To tension a belt, a fitter must push a motor's plate along its slots and hold it while the screws are tightened. I want a small adjuster that does this from above with a common socket, in a deep and narrow arm.

The plate is 6.35 mm thick and has a notch 18.3 mm wide, open at its edge. An M6 thread in the casting below lies on the notch's centre line, 10 mm from its closed end. Take the casting's pad, on which the plate lies, as datum. The plate needs at least 2 mm of push either way from the middle, against 1.2 kN at most. Once set, the adjuster is locked by its own M6 screw and must not pinch the plate. Each robot has two, so 1,000 a year.

A cam turning on the M6 screw pushes the plate with one movement and locks where it stands. It is Ø18 to fill the notch with 0.15 mm each side, and its hole is 3 mm off centre. A quarter turn either way from outward moves the cam 3 mm. Play takes 0.3 mm of that at the screw and 0.15 mm in the notch, so the plate is pushed 2.55 mm, more than the 2 mm asked. At 1.2 kN that takes 3.6 N m before friction.

The cam is 7 mm high, 0.65 mm more than the plate, so the screw clamps the cam to the casting and the plate stays free. Above it stands a hexagon of 19 mm, 6 mm high, for the socket.

That hexagon decides the stock: free-cutting hexagon bar, where only the cam is turned and the 6.6 mm hole drilled. The hole leaves 2.7 mm of wall at the cam's thin side.

The part in CadQuery (millimetres):

```python
"""Belt eccentric."""

import math
import cadquery as cq

LEAD_IN = 0.5
CLEARANCE = {3: 3.4, 4: 4.5, 5: 5.5, 6: 6.6, 8: 9, 10: 11, 16: 18}
# turned in a notch of a motor's plate, it tightens the belt
CAM, CAM_HIGH, FLATS, HEIGHT, THROW = 18, 7, 19, 13, 3

eccentric = (
    cq.Workplane("XY")
    .circle(CAM / 2)
    .extrude(CAM_HIGH)
    .faces("<Z")
    .edges()
    .chamfer(LEAD_IN)
    .faces(">Z")
    .workplane(origin=(0, 0, 0))
    .polygon(6, FLATS / math.cos(math.radians(30)))
    .extrude(HEIGHT - CAM_HIGH)
    .faces(">Z")
    .workplane(origin=(0, THROW, 0))
    .hole(CLEARANCE[6])
)

result = eccentric
```
